Two of these join a mower's cutting head to its lift arms, 200 a year, each carrying two M16 bolts and fixed for good to a hood of 5 mm steel. From the rotor's axis, with y to the rear and z up, the bolts lie at (245, 110) and (175, 205), and the hood's outer face folds at (208, 65), (133, 172) and (-20, 227) with 15 mm radii; a cover's foot occupies the hood ahead of y = -35, and a 70 mm tube can come down to a centre at (45, 290). In the worst case the tracks push 9.4 kN rearward on one skid, 0.37 m below the bolts' middle, and the hood's flats must not dish.

The thin hood is the weak member here, not the lug. A lug that ended on the 163 mm flat between the upper two folds would press its tip into unsupported sheet. This one follows the hood over all three folds, which are stiff, and ends 8 mm past the top one. That leaves 7 mm to the cover's foot.

If one lug took the whole load, the moment of 9.4 kN x 0.37 m over bolts 118 mm apart gives 29.5 kN a bolt, and the push itself adds at most 4.7 kN. On 12 mm of plate that is 34,200 / (16 x 12) = 178 MPa of bearing pressure, which S355 takes.

The toe tapers to 10 mm high, so that stiffness fades out instead of stopping at a step, and the upper edge passes 14 mm under the lowered tube. The outline is laser-cut in one piece with its 17.5 mm holes, and welded all round.

CAD program (CadQuery, mm):

```python
"""Hitch lug, drawn flat about the rotor's axis: x here is the brief's y, to the rear, and y here is its z, up."""

import cadquery as cq

CLEAR = {3: 3.4, 4: 4.5, 5: 5.5, 6: 6.6, 8: 9, 10: 11, 12: 13.5, 16: 17.5}
HITCH_BOLTS = [(-905, 395), (-975, 490)]
ROTOR = (-1150, 285)
HOOD_T = 5
HOOD_TOP = 227
HOOD = [(208, -130), (208, 65), (133, 172), (-20, HOOD_TOP), (-282, HOOD_TOP), (-298, 182)]
HITCH_T = 12
HITCH_TOE_Y, HITCH_TOE_H = HOOD[3][0] - 8, 10  # past the hood's top fold, with room for its weld behind the cover's foot


def on_head(point):
    """A (y, z) of the machine, as seen from the rotor's axis."""
    return point[0] - ROTOR[0], point[1] - ROTOR[1]


def plate(*corners, thickness):
    """A plate on a polygon of (u, v) or (u, v, radius) corners."""
    body = cq.Workplane("XY").polyline([c[:2] for c in corners]).close().extrude(thickness)
    for u, v, *radius in corners:
        if radius:
            corner = cq.selectors.NearestToPointSelector((u, v, thickness / 2))
            body = body.edges("|Z").edges(corner).fillet(radius[0])
    return body


HOOD_R = 10

bend = HOOD_T + HOOD_R
result = (
    plate((HOOD[1][0], -20), (280, 75, 25), (280, 130, 25), (192, 248, 25), (HITCH_TOE_Y, HOOD_TOP + HITCH_TOE_H, 4),
          (HITCH_TOE_Y, HOOD_TOP), (*HOOD[3], bend), (*HOOD[2], bend), (*HOOD[1], bend), thickness=HITCH_T)
    .faces(">Z").workplane(origin=(0, 0, 0))
    .pushPoints([on_head(bolt) for bolt in HITCH_BOLTS])
    .hole(CLEAR[16])
)
```
